This is the printed front of a lab instrument, which gets splashed and wiped with 70% ethanol. It has to seal the panel, label eight keys and let the user press them and read the display.

Datum: the display's middle on the panel's face, y up the slope. The sunk panel is 170.6 wide. Its top edge rises from y = 22.7 at the sides to 26.3 in the middle, and its bottom edge drops from -78.8 to -87.8. Click switches stand 0.3 proud of the face at (±63.5, 0) and at x = -32.5, 0 and 32.5 in rows at y = -39 and -63. They need 1.6 N and 0.25 mm of travel, and each sits in a 20 x 20 hole. The display shows 83 x 18.6 behind a clear pane, 89 x 27 x 1, flush with the panel. We have no press for embossing thin film. 3,000 a year.

One sheet stuck over the whole panel closes all the key holes, and a finger must still bend it. I use hard-coated polycarbonate film, 0.254 mm thick. It can be warm-formed over a plate and trimmed on the router, so no embossing press is needed.

Each key is a pillow 0.6 mm high with sides at 45°. Its underside clears the switch by 0.3 mm, so the film never holds a switch down, and a full press is 0.3 + 0.25 = 0.55 mm. The six arrow keys are 12 across, start is 15, and program is a rounded 16 x 12, so that a user can tell them apart.

The window is an opening of 83 x 18. The pane is bonded behind it and overlaps by 3 mm at the ends and 4.5 mm above and below, which closes the joint. The outline stays at least 0.3 mm inside the sunk panel.

The part in build123d (millimetres):

```python
"""Overlay."""

from build123d import *

UP = (Align.CENTER, Align.CENTER, Align.MIN)
CUT = Mode.SUBTRACT
FILM_HALF, FILM_TOP, FILM_CROWN, FILM_FOOT, FILM_BELLY, FILM_R = 85, 22, 4, -78.5, 9, 5
FILM_T = 0.254  # 10 mil film, warm-formed and routed where a thinner one would be embossed and die-cut
WINDOW_W = 83
WINDOW_H = 18
WINDOW_R = 1.1
KEY_PITCH, KEY_ROWS, SIDE_KEY_X = 32.5, (-39, -63), 63.5
ARROW_KEYS = [(k * KEY_PITCH, y) for y in KEY_ROWS for k in (-1, 0, 1)]
KEYS = [(-SIDE_KEY_X, 0), (SIDE_KEY_X, 0), *ARROW_KEYS]  # program, start, then up and down for segment, temperature, time
ARROW_D, START_D, PROGRAM_SIZE, EMBOSS = 12, 15, (16, 12, 5.5), 0.6


def film_plan(z, grow, top=FILM_TOP):
    """The overlay's outline, arched above and below."""
    half, foot = FILM_HALF + grow, FILM_FOOT - grow
    with BuildSketch(Plane.XY.offset(z)) as section:
        with BuildLine():
            ThreePointArc((-half, foot), (0, foot - FILM_BELLY), (half, foot))
            ThreePointArc((-half, top), (0, top + FILM_CROWN), (half, top))
            Line((half, foot), (half, top))
            Line((-half, foot), (-half, top))
        make_face()
        fillet(section.vertices().sort_by(Axis.Y)[:2], FILM_R + grow)
    return section.sketch.face()


def pillows(z):
    """The keys, as embossed in the overlay."""
    with BuildPart() as keys:
        for rise, grow in ((0, EMBOSS), (EMBOSS, 0)):
            with BuildSketch(Plane((*KEYS[0], z + rise))):
                RectangleRounded(PROGRAM_SIZE[0] + 2 * grow, PROGRAM_SIZE[1] + 2 * grow, PROGRAM_SIZE[2] + grow)
        loft(ruled=True)
        for places, d in (([KEYS[1]], START_D), (ARROW_KEYS, ARROW_D)):
            with Locations(*[(x, y, z) for x, y in places]):
                Cone(d / 2 + EMBOSS, d / 2, EMBOSS, align=UP)
    return keys.part


with BuildPart() as overlay:
    extrude(film_plan(0, 0), FILM_T, dir=(0, 0, 1))
    add(pillows(FILM_T))
    add(pillows(0), mode=CUT)
    with BuildSketch():
        RectangleRounded(WINDOW_W, WINDOW_H, WINDOW_R)
    extrude(amount=FILM_T, mode=CUT)

result = overlay.part
```
